A 2.4 kg gear motor drives a roller deck through a chain above it, and has to be held on the deck's steel floor so that the chain can be tensioned by 2 mm up or down. From a datum on the floor below the motor's axis, in the plane of its front face, the axis is 59.5 mm up, the chain runs 23 mm in front of the face, and two tapped M6 holes lie 26 mm in front and 38 mm to each side; the face is 80 mm square, with a 34 mm pilot and four M5 threads on the diagonals of a 94 mm circle. The chain can pull upward with 370 N when the motor's brake holds, other chains pass 134 mm above the floor, and 150 are needed a year.

The bracket must turn an upward chain pull into a straight pull on the floor screws. It is an angle of 4 mm S235, laser-cut, bent and zinc-plated, with the motor behind the upright and the foot running forward under the chain.

With the screws 26 mm in front, the chain's pull passes only 3 mm from them and hardly tips the bracket. At the bend, 370 N acts about 21 mm away: 7.8 N m / 267 mm³ = 29 MPa.

The upright is 100 mm wide and 104.5 mm high, so it backs the whole motor face and stays well below the other chains.

Upright slots give the 2 mm of tension travel each way: 9.5 x 5.5 mm for the four screws, and 39 x 35 mm for the pilot. The foot is 38 mm long with two 6.6 mm holes, 12 mm from its edge.

The model, in build123d:

```python
"""Motor bracket."""

import math
from build123d import *

BOTH = (-1, 1)
CLEAR = {3: 3.4, 4: 4.5, 5: 5.5, 6: 6.6, 8: 9, 10: 11}  # clearance holes


def ring(radius, count, start=0):
    """Evenly spaced spots on a circle."""
    return [polar(radius, start + 360 * k / count) for k in range(count)]


def polar(radius, angle, centre=(0, 0)):
    return centre[0] + radius * math.cos(math.radians(angle)), centre[1] + radius * math.sin(math.radians(angle))


DECK_Z = 288
DECK_T = 6
DECK_FLOOR = DECK_Z + DECK_T
CHAIN_PITCH = 8
TEETH = 19
ROLLER_LINKS, CHAIN_SLACK = 44, 0.2
ROLLER_Z = 456
ROLLER_PITCH = CHAIN_PITCH * (ROLLER_LINKS - TEETH) / 2 - CHAIN_SLACK
DRIVE_LINKS = 60
DRIVE_SIDE = (CHAIN_PITCH * (DRIVE_LINKS - TEETH) - ROLLER_PITCH - CHAIN_SLACK) / 2
DRIVE_DROP = math.sqrt(DRIVE_SIDE**2 - (ROLLER_PITCH / 2) ** 2)
MOTOR_Z = ROLLER_Z - DRIVE_DROP
MOTOR_W = 80
MOTOR_PILOT = 34
MOTOR_SCREWS = ring(47, 4, 45)
MOTOR_BRACKET_T, MOTOR_BRACKET_W, MOTOR_BRACKET_FOOT, MOTOR_TENSION = 4, 100, 38, 4
MOTOR_BRACKET_HOLES = [(s * 38, 26) for s in BOTH]


def level(z):
    """x and y; its normal is +z."""
    return Plane.XY.offset(z)


def flank(y):
    """x and z; its normal is -y."""
    return Plane.XZ.offset(-y)


def across(x):
    """y and z; its normal is +x."""
    return Plane.YZ.offset(x)


def pegs(plane, spots, d, length, mode=Mode.ADD):
    with BuildSketch(plane) as circles:
        with Locations(*spots):
            Circle(d / 2)
    extrude(circles.sketch, length, mode=mode)


def holes(plane, spots, d, depth):
    pegs(plane, spots, d, depth, Mode.SUBTRACT)


def slots(plane, spots, length, width, depth, turn=0):
    with BuildSketch(plane) as outline:
        with Locations(*spots):
            SlotOverall(length, width, rotation=turn)
    extrude(outline.sketch, depth, mode=Mode.SUBTRACT)


def shape(plane, points):
    """A polygon; a third number rounds that corner."""
    if sum(a[0] * b[1] - b[0] * a[1] for a, b in zip(points, points[1:] + points[:1])) < 0:
        points = points[::-1]
    with BuildSketch(plane) as outline:
        Polygon(*[p[:2] for p in points], align=None)
        for p in points:
            if len(p) > 2 and p[2]:
                fillet(outline.vertices().sort_by_distance(p[:2])[0], p[2])
    return outline.sketch


def folded(plane, path, t, r):
    """The section of a bent sheet. The metal lies left of the path; r is the inner radius, unless a corner gives its own."""
    line = [Vector(p[:2]) for p in path]
    normals = [Vector(a.Y - b.Y, b.X - a.X).normalized() for a, b in zip(line, line[1:])]
    face, back = [], []
    for k, (p, a, b) in enumerate(zip(line, normals[:1] + normals, normals + normals[-1:])):
        turn, inner = a.cross(b).Z, (*path[k], r)[2]
        q = p + (a + b) * (t / (1 + a.dot(b)))
        face.append((p.X, p.Y, abs(turn) > 1e-6 and inner + t * (turn > 0)))
        back.append((q.X, q.Y, abs(turn) > 1e-6 and inner + t * (turn < 0)))
    return shape(plane, face + back[::-1])


with BuildPart() as part:
    centre = MOTOR_Z - DECK_FLOOR
    path = [(0, centre + MOTOR_W / 2 + 5), (0, 0), (MOTOR_BRACKET_FOOT, 0)]
    extrude(folded(across(-MOTOR_BRACKET_W / 2), path, MOTOR_BRACKET_T, MOTOR_BRACKET_T), MOTOR_BRACKET_W)
    slots(flank(0), [(0, centre)], MOTOR_PILOT + 1 + MOTOR_TENSION, MOTOR_PILOT + 1, -MOTOR_BRACKET_T, 90)
    slots(flank(0), [(u, centre + v) for u, v in MOTOR_SCREWS], CLEAR[5] + MOTOR_TENSION, CLEAR[5], -MOTOR_BRACKET_T, 90)
    holes(level(0), MOTOR_BRACKET_HOLES, CLEAR[6], MOTOR_BRACKET_T)

result = part.part
```
